The guard over a tracked robot's right-hand running gear keeps feet and stones out. 120 a year.

x runs lengthwise, z is height above the floor, offsets are from the track's middle, in mm.
- Held by M5 threads in three pins at (-262, 106.5), (-56, 176) and (327, 119), ending at offset 54.5.
- Four bolt heads at offset 54 may back it up: (-240, 222), (-190, 127), (8, 222), (250, 127).
- Axle bolt heads, 16 across, reach offset 59 at (-320, 73), (376, 73), a roller at (-57, 236) and an idler at (304, 230), which slides from x = 287 to 316. The first rises 8 and drops 5, the second rises 14. Two more at x = -88 and 144 rise to z = 111 at most.
- Wheels of radius 51, the roller of 45, reach offset 50.5.
- The track, 100 wide, runs round them and round a sprocket of radius 73.5 at (-349, 207.5).
- Knocks from kerbs; rain. Owners remove it often, so it should be light.

The guard covers about 0.11 m². In 2.5 mm aluminium that is some 0.75 kg, against 2.2 kg in steel. It is laser-cut from 5052-H32, which folds without cracking, and powder coated.

The outline follows the bolt heads that stand out past it. Round notches clear those of the front and rear wheels, an open one that of the roller. The lower edge rises to z = 122 over the middle wheels, and the upper one steps down to 211 under the idler.

A flat sheet this long would flap, so four edges are folded inward by 12 mm. The folds would reach the wheels, so they stop short of them: the top ones end at x = -114.5 and start again at 2, either side of the roller. Small reliefs at their ends keep the bends from tearing. Three 5.5 mm holes take the screws, and the bolt heads 0.5 mm behind the plate catch it when it is pushed in. Four pairs of slits complete it.

Owners often handle the plate, and square laser-cut edges could cut their hands. So the outline and the folds' free edges are broken by 0.4 mm, and the slits by 0.3 mm, on both faces. This is done on the flat blank, before folding and coating, and takes in the folds' ends, the reliefs and the screw holes, which the program leaves square.

The part in build123d (millimetres):

```python
"""Right side plate, flat on its outer face: x is as in the brief, y is the height, and z runs inward from offset 57."""

import math
from build123d import *

CLEARANCE = {3: 3.4, 4: 4.5, 5: 5.5, 6: 6.6, 8: 9, 10: 11}  # ISO 273, medium
EDGE_BREAK, FINE_BREAK = 0.4, 0.3  # on the cut edges that a hand meets; in slits
RELIEF_DEPTH = 2.5  # in thicknesses, of the slit at each end of a flange
BAND = 10
LUG_HEIGHT = 12
WHEEL_R = 51
ROLLER_R = 45
AXLE_Z = LUG_HEIGHT + BAND + WHEEL_R
TOP_RUN = 281
WHEEL_SPACING = 232
ROAD_WHEELS = [(-320 + k * WHEEL_SPACING, AXLE_Z) for k in range(4)]
ROLLER = (-57, TOP_RUN - ROLLER_R)
CRANK_ARM = 67
FRONT_DROOP, REAR_DROOP = 30, 43  # the cranks' arms below the level
ARM_PIVOT = (-56, 176)
SKIRT = 2.5
SKIRT_FLANGE = 12
SKIRT_TOP, SKIRT_BOTTOM, SKIRT_ARCH, SKIRT_STEP = 252, 51, 122, 211
SKIRT_CORNERS = [(-426, SKIRT_TOP, 53), (-332, SKIRT_BOTTOM), (-221, SKIRT_BOTTOM), (-94, SKIRT_ARCH, 80), (163, SKIRT_ARCH, 80),
                 (286, SKIRT_BOTTOM), (410, SKIRT_BOTTOM), (337, SKIRT_STEP, 22), (233, SKIRT_STEP, 24), (221, SKIRT_TOP, 16)]
SKIRT_NOTCHES = (33, 28.5, 27)  # front wheel, rear wheel, return roller
SKIRT_TOP_FLANGES = [(-261, -112), (2, 205)]
SKIRT_LOW_FLANGES = (70, 78)  # the front one ends 8 early, clear of the second wheel's swing
SKIRT_RELIEF = 2  # at each end of a bend
SKIRT_SLITS = [(-264, 144, 25), (-139, 198, 25), (37, 227, -20), (282, 137, -20)]  # pairs: x, z, angle
SLIT, SLIT_SPACING = (13, 2), 9  # 2 wide for the laser


def polar(centre, radius, degrees):
    return (centre[0] + radius * math.cos(math.radians(degrees)), centre[1] + radius * math.sin(math.radians(degrees)))


def bearing_of(start, end):
    """The direction from one point to another, in degrees."""
    return math.degrees(math.atan2(end[1] - start[1], end[0] - start[0]))


FRONT_PIVOT = polar(ROAD_WHEELS[0], CRANK_ARM, FRONT_DROOP)
REAR_PIVOT = polar(ROAD_WHEELS[3], CRANK_ARM, 180 - REAR_DROOP)
PIVOTS = [FRONT_PIVOT, ARM_PIVOT, REAR_PIVOT]


def outline(*corners):
    """A face through corners (x, y), or (x, y, radius) where one is rounded."""
    with BuildSketch() as sketch:
        Polygon(*[corner[:2] for corner in corners], align=None)
        for x, y, radius in (corner for corner in corners if len(corner) == 3):
            fillet(sketch.vertices().sort_by_distance((x, y, 0))[0], radius)
    face = sketch.face()
    return face if face.normal_at().Z > 0 else -face


def strip(points, thickness):
    """The section of a folded sheet whose outside runs clockwise through points; bent at a radius of one thickness."""
    with BuildSketch() as sketch:
        with BuildLine():
            FilletPolyline(*points, radius=2 * thickness)
            offset(amount=thickness, side=Side.RIGHT)
        make_face()
    face = sketch.face()
    return face if face.normal_at().Z > 0 else -face


def flange(start, end, thickness, height, relief):
    """Folds the edge from start to end up, on a sheet that lies on z = 0 to the left of it; relief is the width of the slit at each end."""
    along = Vector(*end) - Vector(*start)
    plane = Plane(Vector(*start), x_dir=Vector(0, 0, 1).cross(along), z_dir=along)
    deep = RELIEF_DEPTH * thickness
    extrude(plane.offset(-relief) * outline((-1, 0), (deep, 0), (deep, thickness), (-1, thickness)), along.length + 2 * relief, mode=Mode.SUBTRACT)
    extrude(plane * strip([(deep, 0), (0, 0), (0, height)], thickness), along.length)


def holes(points, diameter):
    with Locations(*points):
        Hole(diameter / 2)


def side_plate_outline():
    with BuildSketch() as sketch:
        add(outline(*SKIRT_CORNERS))
        for centre, radius in zip((ROAD_WHEELS[0], ROAD_WHEELS[3]), SKIRT_NOTCHES):
            with Locations(centre):
                Circle(radius, mode=Mode.SUBTRACT)
        with Locations((ROLLER[0], ROLLER[1] + 30)):
            SlotCenterToCenter(60, 2 * SKIRT_NOTCHES[2], rotation=90, mode=Mode.SUBTRACT)
        add(sketch.faces().sort_by(SortBy.AREA)[-1], mode=Mode.REPLACE)
        fillet([v for v in sketch.vertices() if abs(v.X - ROLLER[0]) < 30 and v.Y > SKIRT_TOP - 1], 15)
        fillet([v for v in sketch.vertices() if min(math.dist((v.X, v.Y), ROAD_WHEELS[k]) for k in (0, 3)) < SKIRT_NOTCHES[0] + 1], 5)
    return sketch.face()


def side_plate_folds():
    """The ends of each flange, anticlockwise round the plate."""
    front, rear = SKIRT_CORNERS[2], SKIRT_CORNERS[5]
    up_front, up_rear = bearing_of(front, SKIRT_CORNERS[3]), bearing_of(rear, SKIRT_CORNERS[4])
    return [*[((end - SKIRT, SKIRT_TOP), (start, SKIRT_TOP)) for start, end in SKIRT_TOP_FLANGES],
            (polar(front, 6, up_front), polar(front, SKIRT_LOW_FLANGES[0], up_front)), (polar(rear, SKIRT_LOW_FLANGES[1], up_rear), polar(rear, 6, up_rear))]


def slit_places():
    return [Location((x, z), angle) * Pos(0, way * SLIT_SPACING / 2) for x, z, angle in SKIRT_SLITS for way in (-1, 1)]


mirrored = False

with BuildPart() as plate:
    with BuildSketch():
        add(side_plate_outline())
        with Locations(*slit_places()):
            SlotOverall(*SLIT, mode=Mode.SUBTRACT)
    extrude(amount=SKIRT)
    chamfer([edge for face in plate.faces().filter_by(Axis.Z) for edge in face.outer_wire().edges()], EDGE_BREAK)
    chamfer([edge for face in plate.faces().filter_by(Axis.Z) for wire in face.inner_wires() for edge in wire.edges()], FINE_BREAK)
    holes(PIVOTS, CLEARANCE[5])
    for start, end in side_plate_folds():
        flange(start, end, SKIRT, SKIRT_FLANGE, SKIRT_RELIEF)
    chamfer(plate.edges().group_by(Axis.Z)[-1], EDGE_BREAK)  # the folds' free edges
    if mirrored:
        mirror(about=Plane.XY, mode=Mode.REPLACE)

result = plate.part
```
